Under the outgoing ends of the fuses in an indoor 12 kV switch, a cross member joins the two side rails. Zero is the middle of its top face; x points to the earthing shaft, y runs along the member, z away from the wall (mm).
- Rails' inner faces at y ±260; wall at z -90.
- Three insulating posts stand at y -210, 0 and 210. Their feet are 70 across, each with one M12 thread.
- Earth braid: M10 bolt at y 52, z -20, on a face at x 34. It carries 20 kA for 1 s.
- At y -95 a spring, 30 across, swings about x -17.6, z -61.7. Its moving end travels from x 78.4, z -59.9 to x 57.1, z -1.4.
- Two 5 mm lugs at y -113.5 and -76.5 carry that pivot. They need backing above and behind, against 910 N away from the shaft.
- Dry room; 2,000 a year.

A channel open toward the wall suits this job: its flat top seats the posts, and their M12 bolts go in from below, where 62 mm between the legs leaves room for a socket. It is laser-cut from 3 mm S235 and folded, 68 wide, 35 deep and 520 long to fit between the rails. Holes of 13.5 mm let the posts be lined up before tightening.

The leg facing the earthing shaft takes the braid's bolt through an 11 mm hole; paint is masked there so that the joint conducts.

The same leg stands in the spring's way. With the earthing switch open, the spring's axis crosses it about 21 mm below the top face, within the leg's 35 mm. So a notch 54 mm long removes the leg there and cuts 9 mm into the member's width, which leaves 12 mm on either side of the spring. The opposite leg stays whole, and with the top it forms the corner that backs the two lugs.

The part in FreeCAD (millimetres):

```python
"""Fuse member."""

import FreeCAD as App
import Part
from FreeCAD import Vector

POLE_PITCH = 210
POLES = (-POLE_PITCH, 0, POLE_PITCH)
INSIDE = 260  # from the middle pole to a rail's inner face
CROSS_W, CROSS_H, CROSS_T, CROSS_TOP = 68, 35, 3, 90
SHAFT_Z = 70
CLEAR = {4: 4.5, 5: 5.5, 6: 6.6, 8: 9, 10: 11, 12: 13.5}  # clearance holes
BRAID_Y = 52
TOGGLE_Y = -95
TOGGLE_NOTCH = (54, 9)


def round_bends(shape, z, radius):
    """Round the lengthwise edges at height z."""
    edges = [e for e in shape.Edges
             if e.Length > 2 * INSIDE - 1 and abs(e.CenterOfMass.z - z) < 0.01]
    return shape.makeFillet(radius, edges)


def make_fuse_member():
    outer = CROSS_W / 2
    inner = outer - CROSS_T
    corners = [(-outer, -CROSS_H), (-outer, 0), (outer, 0), (outer, -CROSS_H),
               (inner, -CROSS_H), (inner, -CROSS_T), (-inner, -CROSS_T), (-inner, -CROSS_H)]
    points = [Vector(x, -INSIDE, z) for x, z in corners]
    profile = Part.Face(Part.makePolygon(points + points[:1]))
    piece = profile.extrude(Vector(0, 2 * INSIDE, 0))
    piece = round_bends(piece, 0, 2 * CROSS_T)
    piece = round_bends(piece, -CROSS_T, CROSS_T)

    cuts = [Part.makeCylinder(CLEAR[12] / 2, 2 * CROSS_H, Vector(0, y, -CROSS_H)) for y in POLES]
    cuts.append(Part.makeCylinder(CLEAR[10] / 2, 3 * CROSS_T,
                                  Vector(inner - CROSS_T, BRAID_Y, SHAFT_Z - CROSS_TOP),
                                  Vector(1, 0, 0)))

    # the toggle's spring swings up into this notch
    length, reach = TOGGLE_NOTCH
    notch = Part.makeBox(2 * reach, length, CROSS_H + 2,
                         Vector(outer - reach, TOGGLE_Y - length / 2, -CROSS_H - 1))
    upright = [e for e in notch.Edges if e.BoundBox.ZLength > CROSS_H]
    cuts.append(notch.makeFillet(2, upright))

    for tool in cuts:
        piece = piece.cut(tool)
    return piece.removeSplitter()


result = make_fuse_member()
Part.show(result)
```
